This is the handle that tightens a spindle lock: a 100 N pull by hand must put at least 5.5 Nm on the lock's shaft. It fits radially into the shaft's 20 mm round knob, which has an M8 hole tapped 12 mm deep, and it swings all round over studs and another knob that end 6.5 mm below the handle's axis, while the machine table can come within 65 mm of the shaft's axis. Hands are oily and coolant splashes about; the yearly need is 1,200.

5.5 Nm from 100 N needs the hand 55 mm from the shaft's axis. A 52 mm handle on the 10 mm radius of the knob reaches 62 mm, so the hand has room there and the end still clears the table by 3 mm.

The studs allow less than 6.5 mm below the axis. A plain 10 mm bar leaves 1.5 mm.

The M8 shank is 11 mm long, so it can't bottom in the 12 mm thread before the shoulder seats on the knob. A 6.4 mm relief behind the shoulder lets the thread run out. It is the weakest section: 100 N at 47 mm gives about 180 MPa, which cold-drawn free-cutting steel carries.

It is turned complete from bar and blackened, with a 3 mm radius on the end for the palm.

The model, in FreeCAD:

```python
"""Lock lever."""

import FreeCAD as App
import Part
from FreeCAD import Vector

LEVER_D = 10
LEVER_THREAD = 8
LEVER_SHANK = 11
LOCK_LEVER_L = 52

length = LOCK_LEVER_L

neck = LEVER_THREAD - 1.6
shank = Part.makeCylinder(LEVER_THREAD / 2, LEVER_SHANK - 2, Vector(0, 0, -LEVER_SHANK))
bottom_edge = min(shank.Edges, key=lambda e: e.CenterOfMass.z)
shank = shank.makeChamfer(0.9, [bottom_edge])

undercut = Part.makeCylinder(neck / 2, 2, Vector(0, 0, -2))

lever = Part.makeCylinder(LEVER_D / 2, length)
top_edge = max(lever.Edges, key=lambda e: e.CenterOfMass.z)
lever = lever.makeFillet(3, [top_edge])
lever = lever.fuse(undercut).fuse(shank)

result = lever
Part.show(result)
```
